This body holds the still parts of an optical encoder on the back of a motor: lamp, bearings' outer rings and circuit board. Datum: front face and axis; lengths run backward; x right, y up, seen from behind.

- Two bearings 21 mm outside, bonded in, filling 1.3 to 12.5, with a 0.3 mm shim in front. A circlip 18 mm across turns just ahead of them.
- Glass disc 33 mm across, turning at about 15.
- Board resting at 17.5, held by M2 screws at radius 19.6, at 50°, 130°, 210° and 330°. Its detector faces the lamp.
- Lamp at (0, 14.5), put in from the front: can up to 4.95 mm, flange 5.84, index tab at 45° reaching radius 4.1.
- A leaf spring's feet on the front face, M3 at (±14.5, 0).
- Other screws limit the outside to 47 mm across. From 15.6 to 17.4 the barbs of a cap, hooked under the board's edge, limit it to 45.4 mm.
- Loads are slight, but bearings and board must stay square.
- 20,000 a year.

The disc must run parallel to the board, so bearing bore and board seat are turned in one chucking. The front face is turned too, for the spring's feet, and the lamp's seat, its tab slot and the screw holes are cut. The rest can stay as cast, which makes a die casting in A380 the right blank at this volume.

It is a cup 45 mm across with 2 mm walls. A central hub holds the bearings in a 21.03 mm bore, which leaves room for the bond. A 1 mm lip in front carries the shim, and its 19 mm opening clears the circlip.

Four columns inside the wall take the board's screws. They pass the disc's edge with about 0.8 mm to spare, so the cup cannot be much smaller.

The lamp sits in a 5 mm hole with a 6 mm recess, 1 mm deep. A slot at 45° takes its tab, so it goes in one way round only. Bosses joined to the hub give the spring's screws full threads.

The model, in build123d:

```python
"""Encoder body."""

from functools import cache
from math import cos, radians, sin, tan
from build123d import *

HOUSING_AT, HOUSING_L = 10, 67
SHIELD_AT = HOUSING_AT + HOUSING_L
SHIELD_T = 7.5
SEAT_AT = SHIELD_AT + SHIELD_T  # the motor's face that carries the encoder; each _AT is a distance behind the motor's mounting face
STOCK = 0.5  # on die-cast faces that are machined
DRAFT = 1.5
CORE_DRAFT = 3
CAST_R = 1.5
TAP_DRILL = {2: 1.6, 2.5: 2.05, 3: 2.5, 4: 3.3, 16: 14.5}
ENCODER_BEARING = (12, 21, 5)  # 6801
WING_RISE = 4
EAR_RISE = 3.5
SPRING_SCREW_R = 14.5
ENCODER_AT = SEAT_AT + WING_RISE + EAR_RISE
ENCODER_D, ENCODER_L, ENCODER_WALL, ENCODER_HUB_D = 45, 17.5, 2, 26
ENCODER_LIP_T, ENCODER_LIP_D, ENCODER_SEAT_D = 1, 19, ENCODER_BEARING[1] + 0.03  # the outer rings are bonded in
SHIM, SPACER = (20.6, 18.5, 0.3), (14, 12.1, 1.2)  # the shim is chosen to give the optical gap
ENCODER_BEARINGS_AT = [ENCODER_AT + ENCODER_LIP_T + SHIM[2] + k * (ENCODER_BEARING[2] + SPACER[2]) for k in range(2)]
ENCODER_SEAT_END = ENCODER_BEARINGS_AT[1] + ENCODER_BEARING[2] - ENCODER_AT
TRACK_R = 14.5
LAMP_D = 4.7
LAMP_HOLE, LAMP_SEAT_D, LAMP_SEAT, TAB_SLOT, TAB_ANGLE = 5, 6, 1, (2.5, 4.4), 45  # for the largest TO-46: can 4.95, flange 5.84, tab to R4.1
BOARD_SCREW_R, BOARD_SCREW_ANGLES, BOARD_THREAD, BOARD_DRILL = 19.6, (50, 130, 210, 330), 5.2, 6.5


def polar(r, angle):
    return r * cos(radians(angle)), r * sin(radians(angle))


SPRING_SCREWS = [(SPRING_SCREW_R, 0), (-SPRING_SCREW_R, 0)]
BOARD_SCREWS = [polar(BOARD_SCREW_R, a) for a in BOARD_SCREW_ANGLES]


def half_section(points):
    """A closed (radius, z) outline, to be revolved about Z."""
    with BuildSketch(Plane.XZ) as sketch:
        Polygon(*points, align=None)
    return sketch.sketch


def disc(d, z, centres=((0, 0),)):
    with BuildSketch(Plane.XY.offset(z)) as sketch:
        with Locations(*centres):
            Circle(d / 2)
    return sketch.sketch


def circles(part, *rims):
    """The round edges at these (radius, z)."""
    return [e for e in part.edges().filter_by(GeomType.CIRCLE) if e.is_closed and any(abs(e.radius - r) < 0.8 and abs(e.arc_center.Z - z) < 0.01 for r, z in rims)]


def drilled(d, depth, core=None, core_depth=None):
    """A blind hole that runs from z = 0 down: d to depth, then the drill's core and point."""
    core, core_depth = core or d, core_depth or depth
    steps = [(d / 2, -depth), (core / 2, -depth)] if core != d else []
    with BuildPart() as hole:
        revolve(half_section([(0, 0), (d / 2, 0), *steps, (core / 2, -core_depth), (0, -core_depth - core / 2 / tan(radians(59)))]), Axis.Z)
    return hole.part


ENCODER_BORE = [(ENCODER_SEAT_D / 2 + 0.3, ENCODER_SEAT_END), (ENCODER_SEAT_D / 2, ENCODER_SEAT_END - 0.3),
                (ENCODER_SEAT_D / 2, ENCODER_LIP_T), (ENCODER_LIP_D / 2, ENCODER_LIP_T)]


@cache
def encoder_body_casting():
    """As it leaves the die, which parts at the rim."""
    rim = ENCODER_L + STOCK
    with BuildPart() as casting:
        extrude(disc(ENCODER_D, rim), amount=-rim - STOCK, taper=DRAFT - 0.3)
        with BuildSketch(Plane.XY.offset(rim)) as room:
            Circle(ENCODER_D / 2 - ENCODER_WALL)
            with Locations(*BOARD_SCREWS):
                Circle(2.2, mode=Mode.SUBTRACT)
            fillet([v for v in room.vertices() if abs(v.Y) > 0.01 and Vector(v.X, v.Y).length > ENCODER_D / 2 - ENCODER_WALL - 0.01], CAST_R)
        extrude(amount=ENCODER_WALL - rim, taper=CORE_DRAFT - 0.5, mode=Mode.SUBTRACT)
        with BuildSketch(Plane.XY.offset(ENCODER_WALL)) as hub:
            Circle(ENCODER_HUB_D / 2 + 0.5)
            with Locations(*SPRING_SCREWS):
                Circle(3.6)
            with Locations((0, TRACK_R)):
                Circle(4.2)
            fillet([v for v in hub.vertices() if abs(v.Y) > 0.01 and Vector(v.X, v.Y).length < ENCODER_HUB_D / 2 + 0.6], CAST_R)
        extrude(amount=ENCODER_SEAT_END - ENCODER_WALL, taper=CORE_DRAFT)
        fillet(casting.faces().filter_by(Plane.XY).filter_by_position(Axis.Z, ENCODER_WALL - 0.01, ENCODER_WALL + 0.01).edges(), 0.5)
        extrude(disc(ENCODER_BEARING[1] - STOCK, ENCODER_SEAT_END), amount=ENCODER_LIP_T + STOCK - ENCODER_SEAT_END, taper=CORE_DRAFT, mode=Mode.SUBTRACT)
        fillet(circles(casting, (ENCODER_BEARING[1] / 2 - 1, ENCODER_LIP_T + STOCK)), 0.8)
        extrude(disc(LAMP_D - 0.4, ENCODER_SEAT_END, [(0, TRACK_R)]), amount=ENCODER_WALL - ENCODER_SEAT_END, taper=CORE_DRAFT, mode=Mode.SUBTRACT)
    return casting.part


board_hole = drilled(2, BOARD_THREAD, TAP_DRILL[2], BOARD_DRILL)
with BuildPart() as body:
    add(encoder_body_casting())
    split(bisect_by=Plane.XY)
    split(bisect_by=Plane.XY.offset(ENCODER_L), keep=Keep.BOTTOM)
    revolve(half_section([(0, ENCODER_SEAT_END), *ENCODER_BORE, (ENCODER_LIP_D / 2, 0), (0, 0)]), Axis.Z, mode=Mode.SUBTRACT)
    with Locations(*SPRING_SCREWS):
        Hole(3 / 2)
    with Locations(Location((0, TRACK_R, 0), (180, 0, 0))):
        CounterBoreHole(LAMP_HOLE / 2, LAMP_SEAT_D / 2, LAMP_SEAT)
    with BuildSketch():  # the lamp's tab goes in here, which keys its polarity
        with Locations((0, TRACK_R)):
            SlotOverall(TAB_SLOT[1], TAB_SLOT[0], rotation=TAB_ANGLE, align=(Align.MIN, Align.CENTER))
    extrude(amount=LAMP_SEAT, mode=Mode.SUBTRACT)
    with Locations(*[(x, y, ENCODER_L) for x, y in BOARD_SCREWS]):
        add(board_hole, mode=Mode.SUBTRACT)

result = body.part
```
